The outer part of a robot's telescopic forearm encloses a ball screw and a carriage, and joins a root flange to a mouth plate 285 mm further out. Inside, a 12 mm wide rail, 250 long, lies on one wall with M4 threads at 47, 97, 147, 197 and 247 mm from the root; the carriage on it fills 44 mm of width and 51 of height above that wall, and the screw runs 31.75 mm above it. Plugs on flange and plate, 17 and 12 mm long, are cut to suit the bore and tapped M4, two lead clips need M3 threads 42 mm apart at 50 and 220 mm, and the root bears 45 N·m in the plane of the screw and the rail; ten a year, outdoors.

A straight enclosed beam at ten a year is best sawn from stock box section. I take 6061-T6 of 69.85 × 63.5 mm with a 3.175 mm wall, and paint it.

What moves inside sets the size, not strength. The bore is 63.5 × 57.15 mm, which leaves 6.6 mm on each side of the carriage and 12.7 above it, and puts the screw exactly in the middle. The 45 N·m give only about 3 MPa.

The root joint matters more. Five M4 screws on each side, at 8 mm from the end and 12 mm apart, share the moment. The outermost takes 45,000 × 24 / 2,880 = 375 N, before the plug helps.

Four M4 holes hold the mouth plate, 6 mm from the other end. Five more in one wall let the rail be screwed from outside, where a key can reach. The clips' M3 threads are cut in the wall itself, which gives six turns.

CAD program (CadQuery, mm):

```python
"""Sleeve. x runs outward along the screw's axis, and the root end lies at x = 80; the rail's wall is at -y, the clips' at -z."""

import cadquery as cq

CLEAR = {3: 3.4, 4: 4.5, 5: 5.5, 6: 6.6, 8: 9, 10: 11}
RAIL_PITCH = 25  # MGN12H
SLEEVE_X = 80
SLEEVE_END = 365
SLEEVE_H = 69.85
SLEEVE_W = 63.5
TUBE_WALL = 3.175
SLEEVE_R = 5
SLEEVE_SCREWS = [(SLEEVE_X + 8, y) for y in (-24, -12, 0, 12, 24)]
SLIDE_RAIL_SCREWS = [(227 + RAIL_PITCH * k, 0) for k in range(-4, 5, 2)]
CLIP_SCREWS = [(x, y) for x in (130, 300) for y in (-21, 21)]
MOUTH_SCREWS = [(SLEEVE_END - 6, z) for z in (-12, 12)]

sleeve = (
    cq.Workplane("YZ", origin=(SLEEVE_X, 0, 0))
    .rect(SLEEVE_H, SLEEVE_W)
    .extrude(SLEEVE_END - SLEEVE_X)
    .edges("|X")
    .fillet(SLEEVE_R)
    .faces("<X or >X")
    .shell(-TUBE_WALL)
)

# Holes through both walls
sleeve_holes = cq.Workplane("XY").pushPoints(SLEEVE_SCREWS).circle(CLEAR[4] / 2).extrude(SLEEVE_W, both=True)
mouth_holes = cq.Workplane("XZ").pushPoints(MOUTH_SCREWS).circle(CLEAR[4] / 2).extrude(SLEEVE_H, both=True)

# Holes through one wall
rail_holes = (
    cq.Workplane("XZ", origin=(0, -SLEEVE_H / 2, 0))
    .pushPoints(SLIDE_RAIL_SCREWS)
    .circle(CLEAR[4] / 2)
    .extrude(-TUBE_WALL)
)
clip_holes = (
    cq.Workplane("XY", origin=(0, 0, -SLEEVE_W / 2))
    .pushPoints(CLIP_SCREWS)
    .circle(3 / 2)
    .extrude(TUBE_WALL)
)

result = sleeve.cut(sleeve_holes).cut(mouth_holes).cut(rail_holes).cut(clip_holes)
```
